Left side cover of a 56 kg benchtop instrument, painted, seen by every customer. 600 a year. Datum: x forward from the middle of the fixing pattern, z up from the bench, y outward from the instrument's midplane.

- Mounts on a flat steel side plate whose outer face is at y 253. Screws come from inside: M4 at (x ±65, z 425) in round holes; (±185, 412), (±230, 300) and (±230, 60) in 7.5 mm slots that point to (0, 425).
- Meets the front and top covers, and the fascia below them with its lower edge at z 15, at y 225. Their side outline runs from x 290 at the front to -280 at the back and about 510 high, with rounded corners.
- Most of the dark side plate stays in view. Two people lift the instrument by its foot, 16.5 mm above the bench, and must not load the cover.
- The instrument is 530 mm wide: no part beyond y 265.
- Flame-retardant; no visible screws.

A curved, painted cover with eight hidden fixings suits injection moulding in flame-retardant ABS. Vacuum forming would give the curve but not the bosses. The wall is 4 mm.

From the seam the surface runs in a narrow band to a soft ridge and then a shallow dome out to y 265. The middle is left open as a window that shows the steel plate. It is open at the bottom too, so hands reach the plate's foot and lift on steel.

Round the window the wall turns in as a lip 2.6 mm thick that ends on the plate, which hides the raw gap. Eight bosses, 9 mm across, end on the same plane and take heat-set M4 inserts. The two at the top fix the position; the others can shift in the plate's slots as the moulding's shrinkage varies. Bosses, lip and window are all drafted along y, so the mould opens sideways without slides.

CAD program (FreeCAD, mm):

```python
"""Left shell. Here y points to the instrument's right, so the shell lies at -y, and the middle of its fixing pattern is at x = -10."""

import math
import FreeCAD as App
import Part
from FreeCAD import Vector

SHELL_WALL = 4
LIP = 2.6
DRAFT = 1.0
Y_SIDE = 265
Y_SEAM = 225
Y_INSET = 253
Z_SKIRT = 8
Z_FASCIA = 15
PROFILE = [(280, -20), (281, 150), (279, 300), (274.5, 415), (273, 455), (250, 484), (208, 490), (60, 511), (-80, 516),
           (-235, 504), (-274, 501), (-290, 485), (-290, 450), (-290, 300), (-290, 150), (-290, -20)]  # rear half
FLAT = [(221, -20), (222, 150), (220, 290), (215.5, 400), (214.5, 425), (205, 435), (184, 438), (50, 457), (-75, 462),
        (-212, 451.5), (-225, 450.5), (-232, 443), (-232, 428), (-232, 300), (-232, 150), (-232, -20)]
DOME_WIDTH, RIDGE_R, BAND = 60, 5, 11
INSET_FRONT = [(214, -40), (209, 180), (187, 353)]
INSET_TOP = [(-44, 381), (-226, 388)]  # rear end
INSET_R = 16
X_MID = -10
BOSS_D = {3: 8, 4: 9}
SHELL_BOSSES = [(X_MID + s * dx, z) for s in (-1, 1) for dx, z in ((230, 60), (230, 300), (185, 412), (65, 425))]


def loft(wires):
    """A smooth solid through the wires."""
    return Part.makeLoft(wires, True, False, False, 8)


def outline(net, y):
    """The wire across y along a chain of cubic curves, closed by a line."""
    points = [Vector(x, y, z) for x, z in net]
    edges = []
    for k in range(0, len(points) - 1, 3):
        curve = Part.BezierCurve()
        curve.setPoles(points[k:k + 4])
        edges.append(curve.toShape())
    edges.append(Part.LineSegment(points[-1], points[0]).toShape())
    return Part.Wire(edges)


def cheek(wall=0.0):
    """The right side's body: a band beside the seam, a soft ridge, and a dome that runs out in the flat."""
    lean, steep, shallow = (math.radians(a) for a in (3, 48, 85))
    centre = (BAND * math.tan(lean) + RIDGE_R * math.cos(lean), Y_SEAM + BAND - RIDGE_R * math.sin(lean))
    ridge = lambda a, r: (centre[0] - r * math.cos(a), centre[1] + r * math.sin(a))
    start = ridge(steep, RIDGE_R)
    radius = (Y_SIDE - start[1]) / (math.sin(shallow) - math.sin(steep))
    dome = lambda a: (start[0] + radius * math.cos(steep) - (radius - wall) * math.cos(a), start[1] - radius * math.sin(steep) + (radius - wall) * math.sin(a))
    foot = ridge(lean, RIDGE_R - wall)
    stretches = [[(foot[0] - (foot[1] - y) * math.tan(lean), y) for y in (Y_SEAM - 2, foot[1])],
                 [ridge(lean + (steep - lean) * k / 3, RIDGE_R - wall) for k in range(4)],
                 [dome(steep + (shallow - steep) * k / 4) for k in range(5)]]
    between = lambda d: [(a + (c - a) * d / DOME_WIDTH, b + (e - b) * d / DOME_WIDTH) for (a, b), (c, e) in zip(PROFILE, FLAT)]
    parts = [loft([outline(between(d), y) for d, y in rows]) for rows in stretches]
    return parts[0].fuse(parts[1:]).removeSplitter()


def boss(point, length, m=4, seat=7, draft=0.6):
    """A drafted boss that runs from its face into the wall, cored with a straight seat for a heat-set insert. No fillet at its root"""
    r, bore, slope = BOSS_D[m] / 2, (m + 1) / 2, math.tan(math.radians(draft))
    profile = [(bore, 0), (r, 0), (r + slope * length, length), (bore - slope * (length - seat), length), (bore, seat)]
    corners = [point + Vector(q, h, 0) for q, h in profile]
    section = Part.Face(Part.makePolygon(corners + corners[:1]))
    return section.revolve(point, Vector(0, 1, 0), 360)


def toward(start, direction, distance):
    """The point at a distance from start in a direction."""
    return start + direction * (distance / direction.Length)


def bend(centre, a, b):
    """The shorter arc about centre from a to b."""
    middle = toward(centre, (a - centre) + (b - centre), (a - centre).Length)
    return Part.Arc(a, middle, b).toShape()


def inset_window(y, grow):
    """The window of the side shell, across y."""
    (ax, az), (bx, bz), (cx, cz) = INSET_FRONT
    (dx, dz), (ex, ez) = INSET_TOP
    a = Vector(ax + grow, y, az)
    c = Vector(cx + grow, y, cz + grow)
    e = Vector(ex - grow, y, ez + grow)
    front = Part.Circle(a, Vector(bx + grow, y, bz), c)
    top = Part.Circle(c, Vector(dx, y, dz + grow), e)
    front_centre, front_r = front.Center, front.Radius
    top_centre, top_r = top.Center, top.Radius
    r = INSET_R + grow

    # front upper corner, rounded between the two arcs
    gap = top_centre - front_centre
    along = ((front_r - r) ** 2 - (top_r - r) ** 2 + gap.Length ** 2) / (2 * gap.Length)
    aside = math.sqrt((front_r - r) ** 2 - along ** 2)
    base = toward(front_centre, gap, along)
    normal = Vector(-gap.z, 0, gap.x)
    f = min((toward(base, normal, s * aside) for s in (-1, 1)), key=lambda p: (p - c).Length)
    f1 = toward(front_centre, f - front_centre, front_r)
    f2 = toward(top_centre, f - top_centre, top_r)

    # rear upper corner, rounded between the top arc and the upright
    gx = e.x + r
    g = Vector(gx, y, top_centre.z + math.sqrt((top_r - r) ** 2 - (gx - top_centre.x) ** 2))
    g1 = toward(top_centre, g - top_centre, top_r)
    g2 = Vector(e.x, y, g.z)

    low = Vector(e.x, y, az)
    return Part.Wire([bend(front_centre, a, f1), bend(f, f1, f2), bend(top_centre, f2, g1), bend(g, g1, g2),
                      Part.LineSegment(g2, low).toShape(), Part.LineSegment(low, a).toShape()])


def side_shell_form():
    """The cover is what lies inside its outer body and its trim, less its hollow."""
    slope = 20 * math.tan(math.radians(DRAFT))
    hollow = cheek(SHELL_WALL)
    hollow = hollow.cut(loft([inset_window(Y_INSET, LIP), inset_window(Y_INSET + 20, LIP + slope)]))
    hollow = hollow.cut([boss(Vector(x, Y_INSET, z), 20) for x, z in SHELL_BOSSES]).removeSplitter()
    corners = [(Y_SEAM, Z_FASCIA), (Y_SEAM + 25, Z_SKIRT + 0.5), (Y_SIDE + 10, Z_SKIRT), (Y_SIDE + 10, 540), (Y_SEAM, 540)]
    points = [Vector(-320, y, z) for y, z in corners]
    trim = Part.Face(Part.makePolygon(points + points[:1])).extrude(Vector(640, 0, 0))
    trim = trim.cut(loft([inset_window(Y_INSET - 30, 2 * slope), inset_window(Y_INSET + 30, -slope)]))
    return cheek(), hollow, trim


def moulding(outside, hollow, trim):
    return outside.cut(hollow).common(trim).removeSplitter()


def make_right_shell():
    return moulding(*side_shell_form())


result = make_right_shell().mirror(Vector(0, 0, 0), Vector(0, 1, 0))
Part.show(result)
```
